A server in a two-post rack rests on two supports. This is the right one, seen from behind.

Datum: rack centreline, post's front face, mid-unit.

- Post: opening face at 225.4 mm, edges rounded 1 mm, front flange 6.35 mm thick. An M5 thread at 232.55 mm, mid-height, is for this part; those 15.875 mm above and below take the server's ears, which seat over it.
- Server: 445 wide, 43.6 high, 600 mm deep; slides in from the front.
- Neighbouring panels: 43.6 mm high, at 44.45 mm pitch.
- Brackets outside, on M5 screw pairs 9.5 mm above and below mid-height, 111, 143, 219.2, 295.4, 371.6, 447.8, 524, 562.1 and 600.2 mm back. Screw heads (90 degrees, 8.4 x 1.4 mm) lie flush, here and at the post.
- Loads: 100 N down, 300 mm back; 250 N outward at the post.
- Dry indoor use; 0.55 kg at most; 4,000 a year.

Between server and post there is 2.9 mm, so the side has to be a single thin web. I use 1.52 mm S235 with about 0.7 mm free on each face. It just swallows the 1.4 mm screw heads, in countersinks 1 mm deep.

The ledge is 35 mm wide, and the rail runs 611 mm back to carry the whole server. Its underside lies 0.8 mm below the panel's edge, in the gap between panels, so that the server's top clears the panel above.

An ear 43.6 mm high lies on the post, with a countersunk middle hole and two 9 x 7 mm slots for the server's screws. The ledge's root starts 3.5 mm back, beside the post's flange, to brace the web sideways. A 2 mm relief separates the two bends. Twelve 28 mm windows remove 88 g.

A turret punch and press brake suit 4,000 long, handed parts. Brushing removes the burrs, and zinc goes on last to cover the cut edges.

CAD program (OpenSCAD, mm):

```openscad
// Right rail. Origin: on the web's outer face, at the post's front face and the middle of the unit.

$fn = 96;

PANEL_W = 482.6;
PANEL_H = 43.6;
HOLE_SPAN = 465.1;
HOLE_STEP = 15.875;
UNIT_HOLES = [-HOLE_STEP, 0, HOLE_STEP]; // from the middle of a unit
OUTER_HOLES = [UNIT_HOLES[0], UNIT_HOLES[2]];
FLUSH_D = 8.4;
T = 1.52; // 16 gauge
BEND_R = 1.25;
CORNER_R = 2;
RAIL_SPAN = 449.4; // over both webs: passes the rack's opening, and leaves 446.4 for a chassis 445 wide
RAIL_L = 611;
LEDGE_W = 35;
LEDGE_DROP = 0.8;
RAIL_H = PANEL_H + LEDGE_DROP;
RAIL_FOOT = PANEL_H / 2 - RAIL_H;
LEDGE_AT = 12;
ROOT_AT = 3.5; // the ledge's root runs on to the post's front flange and braces the web sideways
ROOT_W = 6;
FLARE_W = ROOT_W + LEDGE_AT - ROOT_AT; // at 45 degrees
RELIEF_W = 2; // bend relief at the ledge's front end
RELIEF_H = 3.6;
WINDOW_D = 28;
WINDOW_FIRST = 162;
WINDOW_PITCH = 38.1;
WINDOW_COUNT = 12;
WINDOWS = [for (n = [0 : WINDOW_COUNT - 1]) WINDOW_FIRST + n * WINDOW_PITCH];
ROW_GAP = 19;
ROWS = [-ROW_GAP / 2, ROW_GAP / 2]; // the web's countersunk holes
SUNK_HOLE_D = 6.4;
POST_PAIR = 111;
PAIRS = concat(
    [POST_PAIR],
    [for (n = [0, 2, 4, 6, 8, 10, 11, 12]) WINDOW_FIRST + (n - 0.5) * WINDOW_PITCH]
);
EAR_W = (PANEL_W - RAIL_SPAN) / 2;
EAR_HOLE_X = (HOLE_SPAN - RAIL_SPAN) / 2;
EAR_SLOT_L = 9; // under the screw heads
EAR_SLOT_W = 7;
EAR_SLOT_SPAN = 467.5;
EAR_SLOT_X = (EAR_SLOT_SPAN - RAIL_SPAN) / 2;

eps = 0.01;

// Section of a bent sheet, with its heel at the origin.
module angle(leg_x, leg_y, t = T, r = BEND_R) {
    c = t + r;
    step = 360 / $fn;
    polygon(concat(
        [for (a = [180 : step : 270]) [c + c * cos(a), c + c * sin(a)]],
        [[leg_x, 0], [leg_x, t]],
        [for (a = [270 : -step : 180]) [c + r * cos(a), c + r * sin(a)]],
        [[t, leg_y], [0, leg_y]]
    ));
}

// What rounding takes off a corner at the origin, with the sheet towards +x and +y.
module corner(r = CORNER_R) {
    difference() {
        translate([-eps, -eps]) square(r + eps);
        translate([r, r]) circle(r);
    }
}

module slot(l, w) {
    hull()
        for (x = [-1, 1] * (l - w) / 2)
            translate([x, 0]) circle(d = w);
}

// Countersunk hole through the sheet, down from the origin.
module sunk_hole() {
    sink = (FLUSH_D - SUNK_HOLE_D) / 2; // 90 degree head
    translate([0, 0, -T - eps])
        cylinder(d = SUNK_HOLE_D, h = T + 2 * eps);
    translate([0, 0, -sink])
        cylinder(d1 = SUNK_HOLE_D, d2 = FLUSH_D + 2 * eps, h = sink + eps);
}

// Cutters through the web (drawn in y, z), the ledge (x, y) and the ear (x, z).
module through_web() {
    translate([-T - eps, 0, 0])
        rotate([90, 0, 90])
            linear_extrude(T + 2 * eps) children();
}

module through_ledge() {
    translate([0, 0, RAIL_FOOT - eps])
        linear_extrude(T + 2 * eps) children();
}

module through_ear() {
    translate([0, T + eps, 0])
        rotate([90, 0, 0])
            linear_extrude(T + 2 * eps) children();
}

module web_and_ledge() {
    difference() {
        translate([0, -ROOT_AT, RAIL_FOOT])
            rotate([90, 0, 0])
                linear_extrude(RAIL_L - ROOT_AT)
                    mirror([1, 0]) angle(LEDGE_W, RAIL_H);
        through_ledge()
            polygon([
                [-ROOT_W + eps, -ROOT_AT + eps],
                [-LEDGE_W - eps, -ROOT_AT + eps],
                [-LEDGE_W - eps, -LEDGE_AT],
                [-FLARE_W, -LEDGE_AT]
            ]);
    }
}

// the ear lies in front of the post
module ear() {
    relief_top = RAIL_FOOT + RELIEF_H - RELIEF_W / 2;
    difference() {
        linear_extrude(PANEL_H, center = true)
            translate([-T, T])
                mirror([0, 1]) angle(EAR_W + T, ROOT_AT + T + eps);

        // bend relief
        through_web() {
            translate([RELIEF_W / 2 - ROOT_AT, relief_top])
                circle(d = RELIEF_W);
            translate([-ROOT_AT - 2 * eps, RAIL_FOOT])
                square([RELIEF_W + 2 * eps, relief_top - RAIL_FOOT]);
        }
    }
}

difference() {
    union() {
        web_and_ledge();
        ear();
    }

    // windows
    through_web()
        for (at = WINDOWS)
            translate([-at, 0]) circle(d = WINDOW_D);

    // corners of the ear, the ledge and the web
    through_ear()
        for (side = [0, 1])
            mirror([0, side])
                translate([EAR_W, -PANEL_H / 2])
                    mirror([1, 0]) corner();
    through_ledge() {
        translate([-LEDGE_W, -RAIL_L]) corner();
        translate([-LEDGE_W, -LEDGE_AT]) mirror([0, 1]) corner();
    }
    through_web()
        translate([-RAIL_L, PANEL_H / 2]) mirror([0, 1]) corner();

    // the ear's own screw lies flush in the middle hole; the chassis' ear seats on it and takes the outer two
    through_ear()
        for (z = OUTER_HOLES)
            translate([EAR_SLOT_X, z]) slot(EAR_SLOT_L, EAR_SLOT_W);
    translate([EAR_HOLE_X, T, 0])
        rotate([-90, 0, 0]) sunk_hole();
    for (at = PAIRS, z = ROWS)
        translate([-T, -at, z])
            rotate([0, -90, 0]) sunk_hole();
}
```
